Both blades of a folding drone propeller turn on 8 mm shoulder screws, and this part holds the upper ends of those screws, 39 mm either side of the rotor's axis. It lies on a flat hub block 28 mm wide, held by four M4 screws at ±13 and ±8 mm from the axis; the last 3 mm of each shoulder is left for it, and a 27 mm spring washer round each screw presses up against its underside. A blade pulls outward with 5 kN at 4,500 rpm, of which a little over half comes here, in rain and spray. Yearly need: 4,000.

Flat, with nearly all its load in its own plane: that makes it a laser-cut plate. I take 3 mm 6061-T6, which just fills what the shoulder leaves. The two 8 mm holes are drilled and reamed in a jig, because a laser's edge is no fit for a shoulder screw.

Each hole takes about 2.7 kN, or 110 MPa of bearing on 8 x 3 mm. The pull of the two blades runs straight through the plate. The weakest section is at the 12 mm centre hole, where 16 x 3 mm remain: 56 MPa, far below yield.

The outline is a round-ended bar of 106 x 28 mm. The 28 mm covers the spring washers and matches the block, and the round ends leave 10 mm of metal beyond each screw. It is anodised against the spray.

The model, in OpenSCAD:

```openscad
// Hub plate.

$fn = 96;

BLADE_X = 39;
HUB_HALF = 14;
PLATE_T = 3;
BLADE_PIN = 8;
PLATE_BORE = 12;
HUB_SCREWS = [for (x = [-13, 13], y = [-8, 8]) [x, y]];
BLADE_PIVOTS = [[BLADE_X, 0], [-BLADE_X, 0]];

eps = 0.01;

// Holes through the plate.
module holes(d, centres = [[0, 0]]) {
    for (c = centres)
        translate([c[0], c[1], -eps])
            cylinder(d = d, h = PLATE_T + 2 * eps);
}

module hub_plan() {
    hull()
        for (c = BLADE_PIVOTS)
            translate(c)
                circle(HUB_HALF);
}

difference() {
    linear_extrude(PLATE_T)
        hub_plan();
    holes(PLATE_BORE);
    holes(4.5, HUB_SCREWS);
    holes(BLADE_PIN, BLADE_PIVOTS);
}
```
